This worm takes a small motor's turning to a plastic gear in the track drive of a window robot. When the motor is off it must not be driven backwards, since the robot hangs on it.

- Datum: the worm's motor end, on its axis.
- Motor shaft: 2 mm across, reaching 7 mm in, with a flat 0.5 mm from its axis.
- Gear: 40 teeth, module 0.6, 20 degree pressure angle, 4.3 degree right-hand helix, 4 mm wide. Its axis lies 16 mm from the worm's, at 13.4 mm along it. Ratio 40 to 1.
- Far end: runs in a 623 ball bearing, 3 x 10 x 4 mm, whose near face is at 22.5 mm and whose inner ring is 5.2 mm across. The bearing takes thrust both ways.
- Duty: 5,300 rpm, greased; tooth force about 9 N, 17 N at peak.
- Number: 120,000 a year.

A 40 to 1 ratio with 40 teeth means a single start. The gear's pitch diameter is 24 mm, so 16 mm between axes leaves 8 mm for the worm. With a lead of 1.885 mm its lead angle is 4.3 degrees, and it holds as long as friction stays above 0.075.

I turn it from C360 brass, which cuts cleanly and carries away heat from a plastic gear. Bore, shank and thread are cut in one chucking, so they run true to each other.

The thread is 9.2 mm across and runs from 6.5 to 19 mm. The gear's tips reach about 5.4 mm to each side of the mesh point, so it covers them. The 6 mm shank leaves 2 mm of wall for an M2 set screw, which bears on the shaft's flat.

Beyond the thread a 5 mm shoulder touches only the bearing's inner ring. A 3 mm journal follows, then a 2.3 mm groove for a retaining ring. Shoulder and ring pass on the thrust both ways.

CAD program (CadQuery, mm):

```python
"""Worm."""

from math import cos, pi, radians, sin, tan
import cadquery as cq

AXLE_X = 42.5
MODULE = 0.6
PINION_TEETH = 12
OUTPUT_TEETH = 48
GEAR_CENTRES, GEAR_ANGLE = MODULE * (PINION_TEETH + OUTPUT_TEETH) / 2, 150
CLUSTER = (AXLE_X + GEAR_CENTRES * cos(radians(GEAR_ANGLE)), GEAR_CENTRES * sin(radians(GEAR_ANGLE)))
WORM_PITCH_D, WORM_X, WORM_L, WORM_SHANK, WORM_BORE = 8, 13.5, 19, (6, 6.5), (2, 8.5)  # shank and bore: across, long
SET_SCREW = (2, 3)
SET_SCREW_Z = 3.2
WORM_LEAD, WORM_D, WORM_ROOT = pi * MODULE, WORM_PITCH_D + 2 * MODULE, WORM_PITCH_D - 2.5 * MODULE
WORM_GAP = WORM_LEAD / 2  # width of the groove at the pitch line
WORM_BEARING, WORM_BEARING_X, WORM_SHOULDER, WORM_CLIP = (3, 10, 4), 36, 5, (2.3, 6, 0.6)  # ball bearing 623 and ring DIN 6799, which take the worm's thrust both ways
WORM_SEAT_Z = WORM_BEARING_X - WORM_X
WORM_CLIP_Z = WORM_SEAT_Z + WORM_BEARING[2]
WORM_TIP_Z = WORM_CLIP_Z + 1.5


def lean(run, draft):
    """How far a drafted face moves sideways over that run."""
    return abs(run) * tan(radians(draft))


def turned(*profile):
    """Revolves a profile of (radius, z) about z."""
    return cq.Workplane("XZ").polyline(profile).close().revolve(360, (0, 0, 0), (0, 1, 0))


WORM_MESH_Z = CLUSTER[0] - WORM_X  # a groove lies on +x here

half = [WORM_GAP / 2 + lean(r - WORM_PITCH_D / 2, 20) * way for r, way in ((WORM_ROOT / 2, -1), (WORM_D / 2 + 0.2, 1))]
turn = cq.Wire.makeHelix(WORM_LEAD, WORM_LEAD, WORM_PITCH_D / 2).Edges()[0]
turn_zs = [WORM_MESH_Z + k * WORM_LEAD for k in range(-5, 4)]
helix = cq.Wire.assembleEdges([turn.moved(cq.Location((0, 0, z))) for z in turn_zs])
groove = (
    cq.Workplane("XZ", origin=(0, 0, turn_zs[0]))
    .polyline([(WORM_ROOT / 2, -half[0]), (WORM_D / 2 + 0.2, -half[1]), (WORM_D / 2 + 0.2, half[1]), (WORM_ROOT / 2, half[0])])
    .close()
    .sweep(helix, isFrenet=True, clean=False)
)

# clean=False throughout: merging the faces of the helical land across its seam breaks the solid
worm = (
    cq.Workplane("XY", origin=(0, 0, WORM_SHANK[1]))
    .circle(WORM_D / 2)
    .extrude(WORM_L - WORM_SHANK[1])
    .rotate((0, 0, 0), (0, 0, 1), 90)
    .cut(groove, clean=False)
)
worm = worm.union(cq.Workplane("XY").circle(WORM_SHANK[0] / 2).extrude(WORM_SHANK[1]), clean=False)

journal, groove_r, groove_end = WORM_BEARING[0] / 2, WORM_CLIP[0] / 2, WORM_CLIP_Z + WORM_CLIP[2] + 0.05
worm = worm.union(
    turned((0, WORM_L), (WORM_SHOULDER / 2, WORM_L), (WORM_SHOULDER / 2, WORM_SEAT_Z), (journal, WORM_SEAT_Z), (journal, WORM_CLIP_Z), (groove_r, WORM_CLIP_Z),
           (groove_r, groove_end), (journal, groove_end), (journal, WORM_TIP_Z - 0.3), (journal - 0.3, WORM_TIP_Z), (0, WORM_TIP_Z)),
    clean=False,
)

# bore with a chamfer on its mouth
bore_r, lead_in = WORM_BORE[0] / 2, 0.3
worm = worm.cut(
    turned((0, 0), (bore_r + lead_in, 0), (bore_r, lead_in), (bore_r, WORM_BORE[1]), (0, WORM_BORE[1])),
    clean=False,
)

# set screw hole, right across the shank
set_screw = cq.Workplane("ZY", origin=(WORM_SHANK[0], 0, SET_SCREW_Z)).circle(SET_SCREW[0] / 2).extrude(2 * WORM_SHANK[0])
worm = worm.cut(set_screw, clean=False)

result = worm
```
